What holds the arm's first link up is the nut at the bottom of its shoulder shaft. It draws an inner bearing ring and the parts above it together, sets the bearings' preload against a ground ring, and carries about 300 N of hanging weight. Count down from the bearing ring's lower face. The shaft's thread, M36 x 1.5, runs from 3 to 38 mm. A lip seal for a Ø50 shaft, 7 mm wide, must run on the nut from 1 to 8 mm; it is pressed in afterwards, from below. The housing ends at 8 mm, and below it there is free room for a tool. The nut turns with the shaft, back and forth, and must neither creep nor harm the thread when locked. It will be undone for service. Dust is light. We need 12 a year.

A hexagon cannot run in a seal, so the nut is a round sleeve turned from C45, Ø50 and ground where the lip runs, and Ø46.5 below. It is 38 mm long and covers the thread to the shaft's end, which leaves 30 mm in the open below the housing.

That open part holds what a spanner needs. Two Ø3 holes, 5 mm deep, in the lower face take a pin spanner, so no flats cut into the outside. They lie midway in the 5.25 mm wall, with 1.1 mm on either side; the pins push round the nut, where the metal is solid. An M5 cross hole lies 28 mm from the upper face, 20 mm below the housing, and can be reached with the seal fitted. A brass-tipped set screw in it locks the nut without marking the thread; a 6 mm screw stands 0.75 mm out of the wall, still within the Ø50. It goes in after the seal, and comes out before the seal does. Chamfers of 0.5 mm on the end edges of bore and outside start the thread and take off the sharp edges. They are too small to lead the seal on: its lip comes up over the lower end and wants a slope of 15 to 25° from about Ø46.5, but on a sleeve of Ø50 throughout the chamfer would start at Ø49. The lip would then also have to pass the sharp mouth of the M5 hole, and could be cut or folded. The nut is therefore Ø46.5 from its lower end to well past the hole, so that the lip passes both unstretched, and then widens to Ø50 on a slope of 20°, 4.8 mm long. The slope ends 10 mm from the upper face, 2 mm below the housing, and its upper edge is polished round.

The model, in CadQuery:

```python
"""Shoulder stub nut. z = 0 is its lower face and z points up; the bearing ring's lower face lies at z = 38."""

import math
import cadquery as cq

LEAD_IN = 0.5

bearing_t = 19
lug_top = -107
stub_d = 50
stub_low = -175
thread = 36

DUST_SEAL_W = 5
CAGE_ROOM = 4
LUG_LEDGE = 2
LUG_LIP = LUG_LEDGE + DUST_SEAL_W + CAGE_ROOM  # above each lower bearing a dust seal lies under a ledge
STUB_SET_Z, SPANNER_HOLE = 28, (3, 5)  # locking screw and pin-spanner holes
STUB_NECK_D, STUB_TRACK, STUB_SLOPE = 46.5, 10, 20  # slim enough for the seal's lip to pass unstretched; length of the full diameter that it runs on; degrees of the slope between them

lower_seat = lug_top - LUG_LIP
stub_top = lower_seat - bearing_t
stub_length = stub_top - stub_low


def stub_outline():
    """Half section of the nut without its bore: the neck, the slope that leads the seal's lip on, and the lip's track."""
    r, neck, top = stub_d / 2, STUB_NECK_D / 2, stub_length
    track = top - STUB_TRACK
    slope_low = track - (r - neck) / math.tan(math.radians(STUB_SLOPE))
    return (
        cq.Workplane("XZ")
        .polyline([(0, 0), (neck, 0), (neck, slope_low), (r, track), (r, top), (0, top)])
        .close()
    )


nut = (
    stub_outline()
    .revolve(360, (0, 0), (0, 1))
    .faces(">Z").workplane(origin=(0, 0, stub_length))
    .hole(thread)
    .faces("<Z or >Z").edges()
    .chamfer(LEAD_IN)
)

stub_set_hole = (
    cq.Workplane("XZ", origin=(0, stub_d / 2, stub_length - STUB_SET_Z))
    .circle(5 / 2)
    .extrude(9)
)

spanner_r = (STUB_NECK_D + thread) / 4
spanner_holes = (
    cq.Workplane("XY")
    .pushPoints([(spanner_r, 0), (-spanner_r, 0)])
    .circle(SPANNER_HOLE[0] / 2)
    .extrude(SPANNER_HOLE[1])
)

result = nut.cut(stub_set_hole).cut(spanner_holes)
```
